- Roof of a folding toy quadcopter, and upper half of its four arm forks. 100,000 a year.
- Datum: midway between the arm pivots; y aft, z from the ground.
- Lower shell: joint at z 26.2, rising at 20.5° toward the nose from y −76. Eight 1.7 mm screws from below at x/y ±13.8/−86.2, ±26/−40, ±18.4/4, ±20.2/51.
- Arms: pivots at ±49/±64 on hollow posts, 6 mm outside, 3.9 mm bore, top at z 30.4, one 1.7 mm screw up each. Arms fill z 23 to 29.4 and fold 133° along the hull; both ends need stops.
- Four leaf springs, eye 3.15 x 6.7 mm, 17.9 mm from the pivot along the folded arm, 13.6 mm inboard of it, pushed with about 7 N at rest and 15 N as the arm turns.
- Two lenses, 15 mm wide, in the nose's corner facets.
- Battery: 32.9 mm wide, top at z 38.4, slides in from the tail to y −16.
- Battery's plug: stands on the flight board, 15 mm wide, y −20.9 to −16.5, top at z 33; needs backing against the battery's push.
- Rear arms' wires: run beside the battery at x ±20.3 to ±22.9, z 24.6 to 27.1, y −9 to 19; to be shut in from above.
- Blades fold over the roof at z 42.

The roof has to close the hull, hold four pivots and stay light, so it is a 1.2 mm ABS shell, injection moulded. Everything inside points down, and the nose windows run out into the joint, so the mould needs no side core.

In each fork a 3.6 mm pilot enters the hollow post, and an 8.2 mm face stops 0.2 mm above the arm. Four ribs, 1.1 mm thick, stiffen the thin cheek round it. Two more ribs stand where the arm ends its swing, open and folded. A hollow 3 x 6.5 mm key takes the leaf spring's eye.

The screw bosses are cored to the roof, which lessens the sink marks on the visible face. At ±18.4/4 the core runs on to z 40, as one that ended at z 39 would leave 1 mm of solid boss under the roof. Ribs 1.1 to 1.3 mm thick would mark the 1.2 mm roof too, so those round the battery, over the wires and behind the lenses are at most 0.8 mm thick where they meet it, two thirds of the wall, and the tallest thin to 0.6 mm at their tips. The bosses' walls, 1.1 to 1.3 mm thick at the roof, and the forks' ribs, 1.1 mm and more, stay so for the screws and the arms, and will still mark it. Four pads end at z 38.5, 0.1 mm above the battery, and hold it down. Two stepped ribs stop it at y −16. The crown reaches z 41.4, just under the folded blades.

The model, in FreeCAD:

```python
"""Upper shell."""

import math
import FreeCAD as App
import Part
from FreeCAD import Vector

WALL = 1.2
DRAFT = 1.0
GAP = 0.2
PIVOT_X = 49
PIVOT_Y = 64
ARM_ANGLE = 34
FOLD = 133
BIG = (1.7, 1.3, 2.0, 3.6, 3.4)
SEAM_Z, BELLY_Z, UNDER_Z = 26.2, 11.2, 20
CROWN = [(-97, 39.9), (-20, 41.4), (60, 39.6)]
SPINE, SPINE_DRAFT = [(21, -73.5), (24.7, -68), (24.7, 0), (24.2, 42), (21, 55.5)], 15
HEAD, HEAD_DRAFT = [(6, -95.3), (16.7, -93.9), (29.6, -78.8), (33, -30), (19, -9.5)], 2
FACET = [(16.5, -93.4, 40.1), (29, -78.5, 36), (32.5, -30, 36)]
CHIN_Y, CHIN_ANGLE, CHIN_RIM = -64, 20.5, 1.6
RAMP_Y, RAMP_ANGLE = 35, 26
SHOULDER, SHOULDER_TOP = [(14, 22), (20, 24.5), (32, 36.5), (31, 49), (22, 55.3), (14, 52)], [(20, 25, 37.8), (32, 35, 35.2), (31, 48, 34.8)]
GUSSET, GUSSET_TOP = [(26, -46), (36, -46), (36, -41), (32.2, -30.5), (26, -30.5)], [(32.5, -30, 35.6), (36, -41, 32.8), (31.7, -45, 32.8)]
LUG_R, LUG_TOP, LUG_EDGE = 9.7, 32.4, 1
LUGS = {"front": (32, 5, 4.5), "rear": (43, 8.5, 0)}  # length behind the pivot, flare of the open and of the closed side
HULL_SCREWS = [(13.8, -86.2, 31.7), (26, -40, 28.5), (18.4, 4, 24.6), (20.2, 51, 25)]  # with the height at which the bosses meet
POST_D, POST_Z, PILOT_D, THRUST_D = 6, (22.5, 30.4), 3.6, 8.2  # the lower shell's hollow pivot post, the roof's pilot in it, the faces that the arm turns between
CHEEK_RIBS, RIB, BUTTRESS_X = [(5.5, -16), (2.2, -13), (-2.2, -9), (-5.5, -5)], 1.1, 21.4  # in a fork: place across and inner end
WINDOW = (-7.4, 7.8)
WINDOW_BROW = 1.5
BAY_Y = 50
BAY_HALF = 16.9
RAIL_X = 10
SILL_Y = 46
DUCT_X, DUCT_Z, DUCT_Y = (20.3, 22.9), (24.6, 27.1), (-9, 4, 19)  # the rear arms' wires run beside the bay, shut in between ribs of both shells
ARM_Z0 = 23
ARM_Z1 = 29.4
ROOT_R = 8.7
ARM_TAPER = 1
HEEL = 4.4
ROOT_WINDOW_Z = 26.4
LEAF_Z = (ROOT_WINDOW_Z, 30.8)
ANCHOR = (17.9, 13.6)
KEY = (3, 6.5)
CASE_Y = (-16, 59.3)
CASE_Z = (24.9, 38.4)
PLUG_Y = -18.7
CONTACT_Z = 30.5
PLUG_HALF = 2.2


def sin(a):
    return math.sin(math.radians(a))


def cos(a):
    return math.cos(math.radians(a))


def tan(a):
    return math.tan(math.radians(a))


def polar(r, a):
    return r * cos(a), r * sin(a)


def both_sides(half):
    return [*half, *((-x, y) for x, y in reversed(half))]


def pairs(points):
    return [(side * x, *rest) for x, *rest in points for side in (1, -1)]


def oblong(x0, x1, y0, y1):
    return [(x0, y0), (x1, y0), (x1, y1), (x0, y1)]


def fused(shapes):
    return shapes[0].multiFuse(shapes[1:]).removeSplitter()


def outline(corners, inset=0):
    """A polygon whose sides stand inset inside those through the corners."""
    points = [Vector(*p) for p in corners]
    if sum(a.cross(b).z for a, b in zip(points, points[1:] + points[:1])) < 0:
        points.reverse()
    inward = [Vector(0, 0, 1).cross(b - a).normalize() for a, b in zip(points, points[1:] + points[:1])]
    moved = [p + (m + n) * (inset / (1 + m.dot(n))) for p, m, n in zip(points, inward[-1:] + inward, inward)]
    return Part.makePolygon(moved + moved[:1])


def drafted(shape, z0, z1, draft=DRAFT, inset=0):
    """shape(inset), or a list of corners, carried from z0 to z1 and narrowing by the draft."""
    sections = []
    for z in (z0, z1):
        step = inset + abs(z - z0) * tan(draft)
        wire = shape(step) if callable(shape) else outline(shape, step)
        sections.append(wire.translated(Vector(0, 0, z)))
    return Part.makeLoft(sections, True, True)


def rib(x0, x1, y0, y1, root, tip):
    """A rib that has these sizes at its tip."""
    return drafted(oblong(x0, x1, y0, y1), tip, root, -0.6)


def about(middle, width):
    return middle - width / 2, middle + width / 2


def slender(height):
    """The thickness at its tip of a rib this high, which its draft brings to two thirds of the roof's where they meet."""
    return WALL * 2 / 3 - 2 * height * tan(0.6)


def post(d, root, tip, draft=0.6):
    """A round post or core pin along z, d across at its tip."""
    root_r = d / 2 + abs(tip - root) * tan(draft)
    if tip > root:
        return Part.makeCone(root_r, d / 2, tip - root, Vector(0, 0, root))
    return Part.makeCone(d / 2, root_r, root - tip, Vector(0, 0, tip))


def pilot(d, root, tip, lead):
    """A hanging post with a lead-in chamfer at its tip."""
    shoulder = tip + 1.5 * lead
    return fused([post(d, root, shoulder), Part.makeCone(d / 2 - lead, d / 2, shoulder - tip, Vector(0, 0, tip))])


def plane_through(a, b, c):
    """A point of the plane and its normal, which points down."""
    a, b, c = Vector(*a), Vector(*b), Vector(*c)
    normal = (b - a).cross(c - a).normalize()
    return a, normal if normal.z < 0 else normal * -1


def trimmed(shape, plane, inset=0):
    """What lies beyond a plane on the side of its normal, at least inset from it."""
    point, normal = plane
    room = Part.makeBox(400, 400, 200, Vector(-200, -200, inset))
    place = App.Placement(point, App.Rotation(Vector(0, 0, 1), normal))
    return shape.common(room.transformed(place.toMatrix()))


def across(corners, half):
    """An outline in y and z, carried across to each side."""
    points = [Vector(-half, y, z) for y, z in corners]
    return Part.Face(Part.makePolygon(points + points[:1])).extrude(Vector(2 * half, 0, 0))


def left_and_right(shape):
    # mirror() applies a shape's own placement again, so the shape goes in a compound that has none
    other = Part.makeCompound([shape]).mirror(Vector(0, 0, 0), Vector(1, 0, 0))
    return [shape, other.Solids[0]]


def chin_z(y):
    return UNDER_Z + (CHIN_Y - y) * tan(CHIN_ANGLE)


ARMS = {"FL": (1, -1), "FR": (-1, -1), "RL": (1, 1), "RR": (-1, 1)}
HAND = {arm: -sx * sy for arm, (sx, sy) in ARMS.items()}
PIVOT = {arm: App.Placement(Vector(sx * PIVOT_X, sy * PIVOT_Y, 0), App.Rotation(Vector(0, 0, 1), math.degrees(math.atan2(sy * sin(ARM_ANGLE), sx * cos(ARM_ANGLE))))) for arm, (sx, sy) in ARMS.items()}
FOLDED = App.Placement(Vector(0, 0, 0), App.Rotation(Vector(0, 0, 1), FOLD))
CHIN = (Vector(0, CHIN_Y, UNDER_Z), Vector(0, sin(CHIN_ANGLE), cos(CHIN_ANGLE)))
RAMP = (Vector(0, RAMP_Y, BELLY_Z), Vector(0, -sin(RAMP_ANGLE), cos(RAMP_ANGLE)))
NOSE_WAY = (Vector(*HEAD[2]) - Vector(*HEAD[1])).normalize()
NOSE_OUT = NOSE_WAY.cross(Vector(0, 0, 1))
NOSE = App.Placement((Vector(*HEAD[1]) + Vector(*HEAD[2])) * 0.5 - NOSE_OUT * 0.25, App.Rotation(NOSE_WAY, Vector(0, 0, 1), NOSE_OUT))  # the left window: +y is up, +z out


def on_lugs(shape):
    """A feature of the front left fork, about its pivot, at all four forks."""
    other = shape.mirror(Vector(0, 0, 0), Vector(0, 1, 0))
    return [(shape if HAND[arm] > 0 else other).transformed(PIVOT[arm].toMatrix()) for arm in ARMS]


def tongue(r, length, flare_left, flare_right):
    """A round end about the origin, and two sides that spread from it toward -x."""
    a, b = Vector(*polar(r, 90 - flare_left)), Vector(*polar(r, flare_right - 90))
    end = Part.Arc(b, Vector(r, 0, 0), a).toShape()
    sides = Part.makePolygon([
        a,
        Vector(-length, a.y + (length + a.x) * tan(flare_left), 0),
        Vector(-length, b.y - (length + b.x) * tan(flare_right), 0),
        b,
    ])
    return Part.Wire([end, *sides.Edges])


def lug(end, inset):
    length, open_side, closed_side = LUGS[end]
    body = fused([drafted(lambda i: tongue(LUG_R - i, length, open_side, closed_side), SEAM_Z, z, 2, inset) for z in (LUG_TOP - inset, UNDER_Z + inset)])
    if not inset:
        rims = [
            e for e in body.Edges
            if min(abs(e.CenterOfMass.z - LUG_TOP), abs(e.CenterOfMass.z - UNDER_Z)) < 1e-4
            and e.CenterOfMass.x > 1 - length
        ]
        body = body.makeFillet(LUG_EDGE, rims)
    return body


def hull(inset=0):
    """The hull's outer form; with an inset, the room inside it."""
    head = fused([drafted(both_sides(HEAD), SEAM_Z, z, HEAD_DRAFT, inset) for z in (45, UNDER_Z + inset)])
    head = trimmed(head, CHIN, inset)
    keel = trimmed(drafted(both_sides(SPINE), SEAM_Z, BELLY_Z + inset, SPINE_DRAFT, inset), RAMP, inset)
    shoulder = trimmed(drafted(SHOULDER, SEAM_Z + 3, 39, 3, inset), plane_through(*SHOULDER_TOP), inset)
    gusset = fused([drafted(GUSSET, SEAM_Z, 38, 2, inset), drafted(GUSSET, SEAM_Z, UNDER_Z + inset, 14, inset)])
    gusset = trimmed(gusset, plane_through(*GUSSET_TOP), inset)

    body = fused([head, drafted(both_sides(SPINE), SEAM_Z, 45, SPINE_DRAFT, inset)])
    crown = [Vector(-50, y, z - inset) for y, z in CROWN]
    arc = Part.Arc(*crown).toShape()
    rest = Part.makePolygon([crown[-1], Vector(-50, CROWN[-1][0], 0), Vector(-50, CROWN[0][0], 0), crown[0]])
    body = body.common(Part.Face(Part.Wire([arc, *rest.Edges])).extrude(Vector(100, 0, 0)))
    for side in (1, -1):
        body = trimmed(body, plane_through(*[(side * x, y, z) for x, y, z in FACET]), inset)
    front = lug("front", inset).transformed(PIVOT["FL"].toMatrix())
    rear = lug("rear", inset).transformed(PIVOT["RR"].toMatrix())
    return fused([body, keel, *left_and_right(front), *left_and_right(rear), *left_and_right(shoulder), *left_and_right(gusset)])


def below_seam():
    """All that lies under the seam, which is level and rises with the chin."""
    knee = CHIN_Y - (SEAM_Z - CHIN_RIM - UNDER_Z) / tan(CHIN_ANGLE)
    top = chin_z(HEAD[0][1]) + CHIN_RIM
    return across([(-130, -30), (130, -30), (130, SEAM_Z), (knee, SEAM_Z), (HEAD[0][1], top), (-130, top)], 100)


def fork_slot():
    """The room that an arm sweeps in its fork. Its two ends are the arm's stops."""
    side = [FOLDED.multVec(Vector(t, ROOT_R - t * tan(ARM_TAPER), 0)) for t in (0, 35)]
    corner = side[0] + (side[1] - side[0]) * ((-HEEL - side[0].x) / (side[1].x - side[0].x))
    plan = [(-HEEL, -14), (14, -14), (14, 24), (side[1].x + 3, 24), (side[1].x, side[1].y), (corner.x, corner.y)]
    return fused([drafted(plan, SEAM_Z, z, 3, -0.2) for z in (ARM_Z1 + GAP, ARM_Z0 - GAP)])


def window_outline(drop=0):
    """A nose window on its facet: it follows the seam below and the roof above."""
    def at(a):
        return NOSE.multVec(Vector(a, 0, 0))
    origin, normal = plane_through(*FACET)
    tops = [origin.z - (at(a) - origin).dot(Vector(normal.x, normal.y, 0)) / normal.z - WINDOW_BROW for a in WINDOW]
    sills = [chin_z(at(a).y) + CHIN_RIM - drop for a in WINDOW]
    lean = [(top - sill) * tan(4) for top, sill in zip(tops, sills)]
    return [(WINDOW[0] - lean[0], sills[0]), (WINDOW[1] + lean[1], sills[1]), (WINDOW[1], tops[1]), (WINDOW[0], tops[0])]


def nose_windows():
    return left_and_right(drafted(window_outline(3), -2, 3, 0).transformed(NOSE.toMatrix()))


def bay_mouth(z):
    """The notch in the tail that the battery's end fills, from the seam up to z."""
    return drafted(oblong(-BAY_HALF, BAY_HALF, BAY_Y, 75), SEAM_Z, z, 2.3)


def fork_stops(root):
    """The ribs that the arm's heel meets when it is open, and its side when it is folded"""
    return [
        rib(-HEEL - 1.7, -HEEL - 0.25, -LUG_R - 1, -7.75, root, SEAM_Z),
        rib(BUTTRESS_X, BUTTRESS_X + RIB, ROOT_R - GAP, ROOT_R + 5, root, SEAM_Z).transformed(FOLDED.toMatrix()),
    ]


def make_upper_shell():
    x, y = KEY[0] / 2, KEY[1] / 2
    fork = fused([
        post(THRUST_D, LUG_TOP, ARM_Z1 + GAP),
        *fork_stops(38),
        *[rib(end, LUG_R, *about(at, RIB), LUG_TOP, ARM_Z1 + GAP + 0.1) for at, end in CHEEK_RIBS],
        rib(BUTTRESS_X, BUTTRESS_X + RIB, 4, ROOT_R, LUG_TOP, ARM_Z1 + GAP + 0.1).transformed(FOLDED.toMatrix()),  # ties the cheek's rim to the stop
    ])
    fork = fork.cut(post(POST_D + 0.3, ARM_Z1, LUG_TOP))
    fork = fused([fork, pilot(PILOT_D, LUG_TOP, POST_Z[0], 0.3)])
    fork = fork.cut(post(BIG[1] + 0.05, LUG_TOP, POST_Z[0], -0.55))
    # the detent's hollow key, with a lead-in and a shoulder
    anchor = (FOLDED * App.Placement(Vector(*ANCHOR), App.Rotation())).toMatrix()
    key = [
        rib(-x, x, -y, y, 38, LEAF_Z[0] + 0.8),
        drafted(oblong(-x, x, -y, y), LEAF_Z[0] + 0.8, LEAF_Z[0], 20),
        rib(-x - 1.2, x + 1.2, *about(0, RIB), 38, LEAF_Z[1]),
    ]
    fork = fused([fork, *[part.transformed(anchor) for part in key]])
    fork = fork.cut(drafted(oblong(-x, x, -y, y), LEAF_Z[0], 38, 0.6, 0.85).transformed(anchor))

    inside = on_lugs(fork)
    for x, y, z in pairs(HULL_SCREWS):
        inside.append(post(BIG[4], 42, z).translated(Vector(x, y, 0)))
    inside += left_and_right(rib(DUCT_X[0], 26, *about(DUCT_Y[2] - 1.5, slender(10.7)), 42, DUCT_Z[1]))  # a gusset closes the wires' duct
    for y in (CASE_Y[0] + 6, SILL_Y - 8):  # four low pads hold the pack down
        inside += left_and_right(rib(*about(RAIL_X, slender(1.7)), *about(y, 6), 42, CASE_Z[1] + GAP / 2))
    back = PLUG_Y - PLUG_HALF - GAP
    stop = rib(*about(6.5, slender(9.2)), back - 2.5, CASE_Y[0], 42, CONTACT_Z + 0.5)
    stop = stop.cut(drafted(oblong(0, 10, back, 0), CONTACT_Z, CONTACT_Z + 3))
    inside += left_and_right(stop)  # two stepped ribs back the battery's plug, and stop the pack
    upright = (NOSE * App.Placement(Vector(0, 0, 0), App.Rotation(Vector(1, 0, 0), -90))).toMatrix()
    for a0, a1 in ((WINDOW[0] - 5, WINDOW[0] - 0.7), (WINDOW[1] + 0.7, WINDOW[1] + 5)):
        inside += left_and_right(rib(a0, a1, 2.4, 2.4 + slender(5.1), 42, 32.5 - a0 * 0.2).transformed(upright))
    inside = fused(inside)
    inside = inside.cut([post(BIG[1] + 0.1, 40, z, -0.55).translated(Vector(x, y, 0)) for x, y, z in pairs(HULL_SCREWS)])  # cored to the roof
    inside = inside.common(hull(WALL / 2))

    shell = hull().cut([hull(WALL), below_seam(), bay_mouth(45), *on_lugs(fork_slot()), *nose_windows()])
    return fused([shell, inside])


result = make_upper_shell()
Part.show(result)
```
